- The pin joins a folding link to its fork. The link keeps a crane's spreader from swaying.
- The fork has two 12 mm lugs, 39 mm apart inside and bored 30 mm. Welding may spread them by up to 0.8 mm in all.
- Between them turns a 25 mm eye with a 30 mm bronze bush.
- The bush must turn on the pin; the pin must not turn in the lugs. A fixed stop, 6 mm high, stands on one lug's outer face, 16.5 mm from the pin's axis.
- Load: up to 5 kN across the pin. The link swings slowly with each lift.
- It must come out for service without cutting.
- 48 a year, indoors.

With 5 kN in the middle of a fork, strength is no problem. Taking the lugs' centres as supports, 51 mm apart, the moment is 5,000 x 51 / 4 = 64 N m, or 24 MPa in a 30 mm pin. C45 bar, turned and zinc plated, is enough.

The work is in holding it. One end has a head, 42 mm across and 6 mm high. The other has a groove for a standard 30 mm circlip, so the pin comes out with pliers. Head to groove measures 63.8 mm: 39 mm of fork, two 12 mm lugs and the 0.8 mm that they may spread.

A flat milled on the head, 16 mm from the axis, faces the stop with 0.5 mm of play and keeps the pin from turning. It misses the shank, whose radius is 15 mm. The shank is 29.94 mm, so it slides in by hand.

CAD program (CadQuery, mm):

```python
"""Hinge pin."""

import cadquery as cq

LEAD_IN = 1
RUN = 0.06
END_PLAY = 0.5
FORK_PLAY = 0.8
CLIP = {30: (28.6, 1.6)}  # DIN 471: groove diameter, slot width
PIN_TIP = 4  # a pin's length beyond its circlip groove
LUG_T = 12
PIN_D, PIN_HEAD_D, PIN_HEAD_H = 30, 42, 6
EYE_T = 25
BUSH_FLANGE_T = 3
SHIM_PACK = (30.1, 42, 5)
PIN_FLAT = 16
FORK_GAP = SHIM_PACK[2] + END_PLAY  # on both sides of an eye, for what the welded frames stray
HINGE_FORK = EYE_T + BUSH_FLANGE_T + 2 * FORK_GAP


def half_section(*corners):
    """Half the section of a round piece about Z, from (diameter, z) corners."""
    return cq.Workplane("XZ").polyline([(d / 2, z) for d, z in corners]).close()


def clip_end(d, grip, way=1):
    """Corners of a pin's end, from the shank's last one: circlip groove, land and lead-in."""
    (groove, slot), shank = CLIP[d], d - RUN
    tip = grip + way * (slot + PIN_TIP)
    return [
        (shank, grip),
        (groove, grip),
        (groove, grip + way * slot),
        (shank, grip + way * slot),
        (shank, tip - way * LEAD_IN),
        (shank - 2 * LEAD_IN, tip),
        (0, tip),
    ]


def headed_pin_section(grip):
    return half_section(
        (0, PIN_HEAD_H),
        (PIN_HEAD_D - 2 * LEAD_IN, PIN_HEAD_H),
        (PIN_HEAD_D, PIN_HEAD_H - LEAD_IN),
        (PIN_HEAD_D, 0),
        (PIN_D - RUN, 0),
        *clip_end(PIN_D, -grip, -1),
    )


pin = headed_pin_section(HINGE_FORK + 2 * LUG_T + FORK_PLAY).revolve(360, (0, 0), (0, 1))
flat = (
    cq.Workplane("XY")
    .box(PIN_HEAD_D, 2 * PIN_HEAD_D, 4 * PIN_HEAD_H)
    .translate((-PIN_FLAT - PIN_HEAD_D / 2, 0, 0))
)

result = pin.cut(flat)
```
